- A step of 25:11 in a toy's dry-running gear train, used twice on one fixed 1.5 mm steel rod. 100,000 a year.
- The three rods beside it are each 9.0 away. All teeth are module 0.5, 20 degrees.
- Datum: the back of the larger wheel, measured along the rod.
- First place: an 11-tooth pinion (shift +0.3) drives it between 0 and 6.3. It drives a 25-tooth wheel (shift -0.3) between 4.0 and 5.6. A crown wheel of radius 6.65 on the driving rod passes from 6.3 to 8.65.
- Second place: the driving pinion covers 0 to 1.8. The driven wheel lies between 4.7 and 7.7.
- The two stand end to end between faces 21.4 apart.
- Load: 3.8 N at the smaller toothing in the second place, set by a slip clutch. Speed up to 1,320 rpm.

One shape serves both places, so the driven wheels' positions set the pinion: it runs from 1.6 to 6.1. In the first place that covers its wheel fully. In the second it covers only 1.4 mm, where 3.8 N gives about 3.8/(1.4 × 0.5 × 0.3) = 18 MPa, which acetal bears.

The pinion can't simply run on. Its tips, at radius 3.4, would hit the crown wheel, since 3.4 + 6.65 exceeds 9. A plain 3.6 sleeve continues to 10.4 instead and clears it by 0.55. The sleeve also spaces the two gears, which leaves 0.6 of end play in all, and its length keeps the wheel square on the rod.

Eleven teeth would be badly undercut, so the pinion is shifted by +0.3 and the wheel by -0.3, which keeps the 9.0 centres. Acetal runs dry on steel in a 1.6 bore. Lead-ins at both ends help a child thread it on.

The model, in CadQuery:

```python
"""Double gear."""

import math
import cadquery as cq

RIGHT, LEFT = -1, 1
DRAFT = 0.7  # degrees
MODULE, SHIFT, BACKLASH = 0.5, 0.3, 0.08
PINION_TEETH = 11
GEAR_TEETH = 25
GEAR_BORE = 1.6
SLEEVE_D = 3.6
GEAR_FACE, PINION_FACE, DOUBLE_L, GEAR_LEAD = 1.6, 4.5, 10.4, 0.4


def polar(radius, angle, start=(0, 0)):
    return start[0] + radius * math.cos(math.radians(angle)), start[1] + radius * math.sin(math.radians(angle))


def teeth(count, shift, height):
    """An involute gear's outline at a height, with a tooth on +x."""
    pitch_r, pressure = MODULE * count / 2, math.radians(20)
    base_r, tip_r, root_r = pitch_r * math.cos(pressure), pitch_r + MODULE * (1 + shift), pitch_r - MODULE * (1.25 - shift)
    thickness = MODULE * (math.pi / 2 + 2 * shift * math.tan(pressure)) - BACKLASH

    def half_angle(r):
        slope = math.acos(min(1, base_r / r))
        return math.degrees(thickness / 2 / pitch_r + math.tan(pressure) - pressure - math.tan(slope) + slope)

    flank_r = max(base_r, root_r + 0.1)
    radii = (root_r, flank_r, (flank_r + tip_r) / 2, tip_r)
    outline = cq.Workplane("XY", origin=(0, 0, height))
    for k in range(count):
        middle = 360 * k / count
        right, left = [[polar(r, middle + way * half_angle(r)) for r in radii] for way in (RIGHT, LEFT)]
        outline = outline.lineTo(*right[0]) if k else outline.moveTo(*right[0])
        outline = (
            outline.lineTo(*right[1])
            .threePointArc(right[2], right[3])
            .lineTo(*left[3])
            .threePointArc(left[2], left[1])
            .lineTo(*left[0])
        )
    return outline.close()


def gear_bore(length):
    """The running bore, with a lead-in at both ends."""
    r = GEAR_BORE / 2
    return (
        cq.Workplane("XZ")
        .polyline([
            (0, 0),
            (r + GEAR_LEAD, 0),
            (r, GEAR_LEAD),
            (r, length - GEAR_LEAD),
            (r + GEAR_LEAD, length),
            (0, length),
        ])
        .close()
        .revolve(360, (0, 0, 0), (0, 1, 0))
    )


wheel = teeth(GEAR_TEETH, -SHIFT, 0).extrude(GEAR_FACE)
pinion = teeth(PINION_TEETH, SHIFT, GEAR_FACE).extrude(PINION_FACE)
sleeve = (
    cq.Workplane("XY", origin=(0, 0, GEAR_FACE + PINION_FACE))
    .circle(SLEEVE_D / 2)
    .extrude(DOUBLE_L - GEAR_FACE - PINION_FACE, taper=DRAFT)
)

result = wheel.union(pinion).union(sleeve).cut(gear_bore(DOUBLE_L))
```
